- Seals a motor cap to the back of a robot's wrist housing.
- Datum: the wrist's axis on the joint face.
- Cap rim: a rounded rectangle from X −38 to 33 and Y −31 to 31, with 10 mm corners. Its wall is about 4 mm wide, thicker round the screws.
- Screws: M3 at X −31.9 and 26.9, Y ±24.9. They are tightened by feel.
- The housing's opening is about 47 mm square, with its middle 2 mm off the axis toward −Y; a motor and its cables pass through it.
- Both faces are milled aluminium.
- Traces of gear grease; indoors, IP40; no pressure.
- The cap comes off for repairs and goes back on.
- 300 a year.

Grease rules out natural rubber, so this is NBR sheet. A flat ring can be laser cut straight from the outline, with no mould to pay for at 300 a year.

The ring is 4.5 mm wide, so it covers the cap's 4 mm wall with a little to spare and stays clear of the housing's opening. At each screw it widens to a 5.2 mm radius round a 3.4 mm hole. That leaves 3.5 mm of rubber on the inner side, and the gasket stays in one piece when it is lifted off. At the screw at X 26.9, Y −24.9 the rubber laps about 0.3 mm over the rounded corner of the opening. This does no harm: 3.2 mm still bears on the housing there, and the motor passes well clear. The outside follows the cap's rim, so only a thin line of rubber shows.

The sheet is 1 mm thick. The screws squeeze it to about 0.8 mm, a fifth, which takes up small errors in the two faces without pushing the rubber out.

The part in build123d (millimetres):

```python
"""Wrist gasket."""

import math
from types import SimpleNamespace as Sizes
from build123d import *

def oblong(x0, x1, y0, y1, r):
    """The rounds of a rectangle; r: one radius, or one for each corner from the lower right."""
    a, b, c, d = r if isinstance(r, tuple) else (r,) * 4
    return ((x1 - a, y0 + a, a), (x1 - b, y1 - b, b), (x0 + c, y1 - c, c), (x0 + d, y0 + d, d))


GASKET = 1
RIM_INSET = {3: 4.5, 4: 5}
CLEAR = {2.5: 2.9, 3: 3.4, 4: 4.5, 5: 5.5, 6: 6.6, 8: 9, 10: 11}
WRIST_CAP = Sizes(foot=oblong(-38, 33, -31, 31, 10), crown=oblong(-32, 27, -25, 25, 8), high=23, screws=((-33, 26), (-33, -26), (28, 26), (28, -26)))


def arcs(rounds, inset=0.0, least=2.0):
    """Each round of an outline, set in by inset, as x, y, radius and the angles at which the outline enters and leaves it."""
    normals = [math.atan2(b[1] - a[1], b[0] - a[0]) - math.acos((a[2] - b[2]) / math.dist(a[:2], b[:2])) for a, b in zip(rounds, (*rounds[1:], rounds[0]))]
    out = []
    for (x, y, r), a, b in zip(rounds, (normals[-1], *normals), normals):
        sweep = (b - a) % math.tau if r > 0 else -((a - b) % math.tau)
        kept = math.copysign(max(math.copysign(1, r) * (r - inset), min(abs(r), least)), r)
        shift = (kept - r + inset) / math.cos(sweep / 2) if abs(kept - r + inset) > 1e-9 else 0
        out.append((x - shift * math.cos(a + sweep / 2), y - shift * math.sin(a + sweep / 2), kept, a, a + sweep))
    return out


def outline(rounds, inset=0.0, z=0.0):
    spots = [[Vector(x + r * math.cos(t), y + r * math.sin(t), z) for t in (a, (a + b) / 2, b)] for x, y, r, a, b in arcs(rounds, inset)]
    return Wire([edge for arc, after in zip(spots, (*spots[1:], spots[0])) for edge in (Edge.make_three_point_arc(*arc), Edge.make_line(arc[2], after[0]))])


def profile(rounds, inset=0.0):
    return Face(outline(rounds, inset))


def along_rim(rounds, size, near):
    """Cover screws along a rim, next to the places given: x, y and the way out in degrees."""
    edge, line = outline(rounds), outline(rounds, RIM_INSET[size])
    spots = [line.closest_points(Vertex(x, y, 0))[0] for x, y in near]
    ways = [edge.closest_points(Vertex(p.X, p.Y, 0))[0] - p for p in spots]
    return [(round(p.X, 1), round(p.Y, 1), round(math.degrees(math.atan2(w.Y, w.X)))) for p, w in zip(spots, ways)]


WRIST_HOLES = along_rim(WRIST_CAP.foot, 3, WRIST_CAP.screws)
rim = WRIST_CAP.foot
windows = [WRIST_CAP.foot]
holes = WRIST_HOLES
size = 3

with BuildPart() as flat:
    with BuildSketch():
        add(profile(rim))
        add([profile(window, RIM_INSET[size]) for window in windows], mode=Mode.SUBTRACT)
        with Locations([hole[:2] for hole in holes]):
            Circle(RIM_INSET[size] + 0.7)
            Circle(CLEAR[size] / 2, mode=Mode.SUBTRACT)
        add(profile(rim), mode=Mode.INTERSECT)
    extrude(amount=GASKET)

result = flat.part
```
